In a robot's water tank, a removable strainer hood covers the outlet, and this fixed wall closes the hood's open front. The datum is the tank floor at the wall's front face, below the outlet pipe. The pipe is 76.1 mm across, with its axis 120 mm up, and spans 224 mm from the tank's front; the wall must prop it. The hood is 180 mm wide inside, and the underside of its roof is 165 mm up. Two 9 mm holes in that roof, 17 mm behind the face and 52 mm to each side, must find M6 studs to hold it. No gap may let through grit larger than 2.4 mm. The parts stand in fresh water always; 40 are made a year.

Constant water and welding to the tank call for 304. A 2 mm sheet, laser cut and folded once, gives both the wall and a seat for the hood.

The wall is 178 mm wide, which leaves 1 mm to each side of a centred hood. The hood's holes have 0.75 mm of play to each side on the studs' 7.5 mm weld flanges. The two gaps add up to 2 mm, so neither can pass the 2.4 mm limit wherever the hood sits. A wall of 176.4 mm would let the hood go on more easily, but one gap would be 2.55 mm at the end of the play. The hood would have to be centred to within 0.6 mm before it is fastened, and that can't be left to a hand inside the tank. The pipe's hole is 76.4 mm, close enough to weld round, so the wall supports the pipe's inner end.

At 165 mm the sheet turns back into a 30 mm ledge. The hood's roof rests on it, and it has room for the two weld studs at 17 mm. Its upper side edges are ground to a chamfer of 1.5 mm after folding, to clear the hood's bends, which have an inside radius of 1.5 mm. Square edges would foul them even with the hood centred, and lift one side of it by 0.7 mm at the end of the play. The ledge's underside is at 163 mm and the pipe's top at 158 mm, so they clear each other by 5 mm.

CAD program (CadQuery, mm):

```python
"""Hood wall. Closes the hood's front round the outlet pipe, which it props, and carries the hood's studs on its ledge."""

import cadquery as cq

BEAM_TOP = 170
CROSS = 50
FRAME_TOP = BEAM_TOP + CROSS
HULL_T = 3
FLOOR_Z = FRAME_TOP + HULL_T
TANK_T = 2
PAD = (1100, 80, 15)
TANK_FLOOR = FLOOR_Z + PAD[2] + TANK_T
PUMP_Z = 360
PIPE_DN65 = (76.1, 2)
HOOD = (170, 180, 165)
HOOD_T = 1.5
HOOD_LEDGE = 30

HOOD_GAP = 1  # to each side of the wall; the two together are less than the grit limit

half, height = HOOD[1] / 2 - HOOD_GAP, HOOD[2]
radius = TANK_T  # inside the bend
reach = radius + TANK_T

wall = (
    cq.Workplane("XZ")
    .vLineTo(height - reach)
    .tangentArcPoint((reach, reach))
    .hLineTo(HOOD_LEDGE)
    .vLine(-TANK_T)
    .hLineTo(reach)
    .tangentArcPoint((-radius, -radius))
    .vLineTo(0)
    .close()
    .extrude(half, both=True)
)
pipe_hole = (
    cq.Workplane("YZ")
    .center(0, PUMP_Z - TANK_FLOOR)
    .circle(PIPE_DN65[0] / 2 + 0.15)
    .extrude(TANK_T)
)
# chamfers that clear the hood's bends, whose inside radius is HOOD_T
corners = (
    cq.Workplane("YZ")
    .pushPoints([(-half, height), (half, height)])
    .polygon(4, 2 * HOOD_T)
    .extrude(HOOD_LEDGE)
)

result = wall.cut(pipe_hole).cut(corners)
```
